Behind the rear plate of a robot's base, five cable sockets need a holder. Datum: the plate's inner face, its middle line x = 0, and heights above the table.

The sockets snap into 2 mm sheet: three of 16 x 16 mm, one 8 x 8, one 8 wide and 26 high. Their tails reach 16 mm back toward the plate. On the plate, two round connectors at x = -44 and -2, height 50, reach 11 mm inward; leave 25 mm or more for wires between these and the tails. Their nuts reach up to height 67. A smaller nut at x = 12, height 76, has a radius of 8 mm. Two M4 studs stand at x = -48 and -12, height 80. Above them, at x = -50 and -24, height 94, the hexagons of two air fittings have a radius of 6.4 mm.

The whole must pass through a window from x = -63 to 63, heights 24 to 138. Plugs go in by hand, with up to 50 N each. The holder must be earthed through its studs. 400 a year.

The sockets must stand well inside the base, but the only studs are on the plate, above the connectors' nuts. A Z of 2 mm DC01 joins the two: a foot on the studs, a web inward at height 69, and a wall that hangs down with the sockets. It is laser cut, bent twice and zinc plated, so it conducts at the studs.

The web clears the nuts by almost 2 mm. The foot ends at height 86, 1.6 mm below the air fittings. The wall stands 58 mm from the plate. Less 16 mm of tails and 11 mm of connectors, 31 mm stay free for wires.

All five sockets sit in one row at height 50. Foot and web end at x = 0, clear of the small nut. Only the wall runs on to x = 28, as a wing for the last two sockets. The cut-outs are 0.2 mm over size.

The weakest place is the root of the wing, where the third big cut-out leaves 16.8 mm of the wall's height. A 50 N push on the last socket, 20 mm away, puts 1,000 N mm on it, or 89 MPa if it spreads evenly. DC01 yields at 140 MPa or more, but the strip above the cut-out may bear more than its share, so the first piece needs a test.

The model, in CadQuery:

```python
"""Socket rack. x runs to the right as seen from outside the base, and y is the height above the table.
The foot lies on the plate's inner face, at z = 0, higher than the round connectors' nuts; the base's inside is toward -z."""

import cadquery as cq

CLEARANCE = {3: 3.4, 4: 4.5, 5: 5.5, 6: 6.6, 8: 9}
SHEET = 2
RACK_X, RACK_WING, RACK_DEPTH, RACK_STUDS = (-60, 0), (28, 66), 58, [(-48, 80), (-12, 80)]  # its wall reaches on to the wing's corner
RACK_LOW, RACK_WEB, RACK_HIGH, RACK_ROW, RACK_PLAY = 33, 69, 86, 50, 0.2  # heights of the wall's edge, the web, the foot's edge and the sockets
POWER_COUPLER, BRAKE_COUPLER, USER_COUPLER = (16, 16), (8, 8), (8, 26)  # width and height
RACK_SOCKETS = [(-49 + 21 * k, POWER_COUPLER) for k in range(3)] + [(9, BRAKE_COUPLER), (21, USER_COUPLER)]  # J2, J3, J4, brakes, user


def bent_strip(x0, x1, points, inner, outer, t):
    """A bent strip from x0 to x1, with the inside and outside corners of its bends rounded."""
    strip = cq.Workplane("YZ", origin=(x0, 0, 0)).polyline(points).close().extrude(x1 - x0)
    for corners, radius in ((inner, t), (outer, 2 * t)):
        for k in corners:
            middle = ((x0 + x1) / 2, *points[k])
            strip = strip.edges("|X").edges(cq.selectors.NearestToPointSelector(middle)).fillet(radius)
    return strip


def rack_plan(high):
    """The wall with its wing and its cut-outs, and the strip that runs on from it to this height."""
    (x0, x1), (wing_x, wing_high) = RACK_X, RACK_WING
    plan = (
        cq.Workplane("XY")
        .polyline([(x0, RACK_LOW), (wing_x, RACK_LOW), RACK_WING, (x1, wing_high), (x1, high), (x0, high)])
        .close()
        .extrude(-RACK_DEPTH)
        .edges("|Z and (<X or >X or >Y)")
        .fillet(3)
    )
    for x, (w, h) in RACK_SOCKETS:
        plan = plan.cut(
            cq.Workplane("XY", origin=(x, RACK_ROW, 0)).rect(w + RACK_PLAY, h + RACK_PLAY).extrude(-RACK_DEPTH)
        )
    return plan


t, web, far = SHEET, RACK_WEB, -RACK_DEPTH
edge = [(RACK_LOW, far), (web + t, far), (web + t, -t), (RACK_HIGH, -t), (RACK_HIGH, 0), (web, 0), (web, far + t), (RACK_LOW, far + t)]
result = (
    bent_strip(RACK_X[0], RACK_WING[0], edge, (2, 6), (1, 5), t)
    .intersect(rack_plan(RACK_HIGH))
    .cut(cq.Workplane("XY").pushPoints(RACK_STUDS).circle(CLEARANCE[4] / 2).extrude(-t))
)
```
